At the driven end of a ball-screw axis, a housing must hold the screw's thrust bearings and carry the motor's mount. Heights are from the axis's base, sideways sizes from its middle. The screw runs at height 58 and pushes or pulls with up to 1.1 kN. Its bearing pair is 28 in diameter and 16 wide, and a retainer with M4 screws at ±16 both ways about the screw must clamp the outer rings. On the inner side the housing meets a channel body 75 wide, with M4 threads at ±33.5, 62 and ±29.5, 6 and dowels at ±33.5, 50. On the outer side the mount needs M5 threads at ±12 and dowels at ±24, all at height 28. A cover 50 wide rests at height 91, held by M4 screws at ±14; its lips hang 3 lower, from 22 to 25 either side. Yearly quantity: 400.

Everything here depends on the bore being true to the dowels, so the block is milled and bored from 6061-T6, 25 thick.

The 28 mm seat is 15.5 deep for bearings 16 wide. They stand 0.5 proud, so the retainer presses on the rings and not on the block, and that sets the preload. Behind them the bore narrows to 24. The 2 mm shoulder that remains has 163 mm² of area, so 1.1 kN puts less than 7 MPa on it.

Four through holes take M4 screws into the channel's end. Two slip-fit dowel holes place the block there, and two pressed dowels on the other side place the mount, so the motor lines up with the screw without adjustment.

The outline follows the channel at 75 wide up to 85 high. Above that it steps in to a neck 42 wide, which carries the cover and stays 1 mm inside its lips.

CAD program (CadQuery, mm):

```python
"""Y bearing block."""

import cadquery as cq

SIDES = (-1, 1)
PITCH = {3: 0.5, 4: 0.7, 5: 0.8, 6: 1, 8: 1.25, 10: 1.5, 16: 2}
CLEAR = {3: 3.4, 4: 4.5, 5: 5.5, 6: 6.6, 8: 9, 10: 11, 16: 17.5}
PRESS, SLIP, LEAD_IN = -0.02, 0.02, 0.5  # reamed holes against their pins; the chamfer of a seat


def four(a, b):
    return [(s * a, t * b) for s in SIDES for t in SIDES]


FLOOR = 12
SIDE_WALL = 8
BEARING_BLOCK = 25
PROUD = 0.5  # the thrust pair stands out of its seat, so that the retainer preloads it
WIDTH, WALL_TOP, HEIGHT, AXIS = 75, 72, 94, 58
COVER, COVER_V = 50, 14
PAIR = (28, 16)
RETAINER_HOLES = (16, 16)
MOUNT_HOLES = [(-12, -30), (12, -30)]
MOUNT_PINS = [(-24, -30), (24, -30)]
ENDS = [(s * (WIDTH - SIDE_WALL) / 2, WALL_TOP - 10) for s in SIDES] + [(s * (WIDTH / 2 - 8), FLOOR / 2) for s in SIDES]
END_PINS = [(v, w - 12) for v, w in ENDS[:2]]


def tapped(work, points, size, depth):
    """Blind threads, with the tap drill three pitches deeper."""
    work = work.pushPoints(points).hole(size, depth)
    return work.pushPoints(points).hole(round(size - PITCH[size], 1), depth + 3 * PITCH[size])


neck, shoulder, top = COVER / 2 - 4, HEIGHT - 9, HEIGHT - 3
d, width = PAIR

# the shouldered outline
part = (
    cq.Workplane("YZ")
    .moveTo(0, shoulder / 2)
    .rect(WIDTH, shoulder)
    .extrude(BEARING_BLOCK)
    .edges("|X and >Z")
    .fillet(4)
    .edges("|X and <Z")
    .fillet(1)
    .moveTo(0, top / 2)
    .rect(2 * neck, top)
    .extrude(BEARING_BLOCK)
)

# the cover's threads
part = tapped(
    part.faces(">Z").workplane(origin=(BEARING_BLOCK / 2, 0, top)),
    [(0, s * COVER_V) for s in SIDES], 4, 9,
)

# a bored H7 seat with its lead-in
part = (
    part.faces("<X")
    .workplane(origin=(0, 0, 0))
    .pushPoints([(0, AXIS)])
    .hole(d, width - PROUD)
    .faces("<X")
    .edges(cq.selectors.RadiusNthSelector(-1))
    .chamfer(LEAD_IN)
    .pushPoints([(0, AXIS)])
    .hole(d - 4)
)

part = part.pushPoints(ENDS).hole(CLEAR[4])
part = tapped(part, [(v, AXIS + w) for v, w in four(*RETAINER_HOLES)], 4, 12)
part = (
    part.pushPoints([(v, AXIS + w) for v, w in MOUNT_HOLES])
    .hole(5)
    .pushPoints(END_PINS)
    .hole(4 + SLIP, 8)
    .pushPoints([(v, AXIS + w) for v, w in MOUNT_PINS])
    .hole(4 + PRESS)
)

result = part
```
